This hinged arm presses a small reaction vessel into its seat while the vessel is shaken at 1,500 rpm; a finger lifts it to change the vessel. The datum is the vessel's axis at the arm's underside.

- Above the vessel it carries a socket with an M10 × 1 thread and a 16 mm flange that bears on the underside. The thread starts 2 mm above the flange.
- It turns on a 3 mm pin, 27 mm behind the axis and 4 mm up, in a slot 12 mm wide. The slotted post's face is 21 mm behind the axis.
- A spring 8.2 mm across, 15 mm behind the axis, stands between 1 and 19 mm up. It gives 45 N, and 77 N with the arm raised.
- The post's head overhangs from 8 mm behind the axis, 13 mm up.
- The socket must rise 6 mm, for at most 20 N at the finger.
- Solvent splashes occur.
- 150 a year.

Pressing on the vessel takes little strength: the spring gives 45 × 12 / 27 = 20 N there. Aluminium 6061 keeps the shaken mass low and takes the socket's thread directly. The arm is milled from bar and anodised against splashes.

It is 8 mm thick, so that six turns of the socket's thread hold in it. Under the overhanging head that thickness also lets it swing about 14°, which raises the socket 27 × sin 14° = 6.5 mm. The tongue is 11.6 mm wide, 0.2 mm free on each side of the slot. The fillets at its root have a radius of only 2 mm, because their upper ends tip into the slot as the arm rises: at 3 mm they would touch its edges at about 13°, with the socket 6.1 mm up, and be 0.04 mm too wide on each side at 14°. At 2 mm they are still 0.19 mm clear there.

The spring sits in an 8.5 mm pocket with a 1 mm floor. The pocket's mouth widens to 12 mm, because the spring leans as the arm rises.

The front reaches 30 mm past the axis and ends in a lip 2 mm high for the finger. At full lift the finger needs 77 × 12 / 55 = 17 N.

The model, in FreeCAD:

```python
"""Clamp arm. The origin lies on the vessel's axis, 109 mm below the arm's underside; y points back, toward the pin."""

import FreeCAD as App
import Part
from FreeCAD import Vector

DOWN = Vector(0, 0, -1)
RIGHT = Vector(1, 0, 0)

BAR_Y = (21, 33)
ARM_Z = (109, 117)
ARM_WIDE = 28
ARM_FRONT = -30
ARM_LIP = 4
TONGUE = 12
PIN_Y = sum(BAR_Y) / 2
SPRING_Y = 15
SPRING_Z = (110, 128)
SPRING_SEAT, SPRING_ROOM = 8.5, (12, 5.5)  # the arm's pocket, and its wider mouth, in which the spring leans as the arm is lifted
SOCKET_D = 10

ARM_PIN = Vector(0, PIN_Y, sum(ARM_Z) / 2)

half, tongue, shoulder = ARM_WIDE / 2, TONGUE / 2 - 0.2, BAR_Y[0] - 3
top = ARM_Z[1] + 2

outline = [(-half, ARM_FRONT), (half, ARM_FRONT), (half, shoulder), (tongue, shoulder), (tongue, PIN_Y + 4), (-tongue, PIN_Y + 4), (-tongue, shoulder), (-half, shoulder)]
points = [Vector(x, y, ARM_Z[0]) for x, y in outline]
arm = Part.Face(Part.makePolygon(points + points[:1])).extrude(Vector(0, 0, top - ARM_Z[0]))

corners = [e for e in arm.Edges if all(abs(abs(v.X) - tongue) < 1e-4 and abs(v.Y - shoulder) < 1e-4 for v in e.Vertexes)]
arm = arm.makeFillet(2, corners)  # at 3 mm they would touch the slot's edges as the arm is lifted

lip_back = ARM_FRONT + ARM_LIP
arm = arm.cut(Part.makeBox(ARM_WIDE, BAR_Y[1] - lip_back, 2, Vector(-half, lip_back, ARM_Z[1])))  # leaves a lip for the finger

lip_edges = [e for e in arm.Edges if abs(e.CenterOfMass.z - top) < 1e-4 and abs(e.Length - ARM_WIDE) < 1e-4]
arm = arm.makeChamfer(ARM_LIP / 4, lip_edges)

socket = Part.makeCylinder(SOCKET_D / 2, ARM_Z[1] - ARM_Z[0], Vector(0, 0, ARM_Z[1]), DOWN)
spring_seat = Part.makeCylinder(SPRING_SEAT / 2, ARM_Z[1] - SPRING_Z[0], Vector(0, SPRING_Y, ARM_Z[1]), DOWN)
spring_room = Part.makeCylinder(SPRING_ROOM[0] / 2, SPRING_ROOM[1], Vector(0, SPRING_Y, ARM_Z[1]), DOWN)
pin_hole = Part.makeCylinder(3.1 / 2, ARM_WIDE, ARM_PIN - RIGHT * half, RIGHT)
for hole in (socket, spring_seat, spring_room, pin_hole):
    arm = arm.cut(hole)

result = arm
Part.show(result)
```
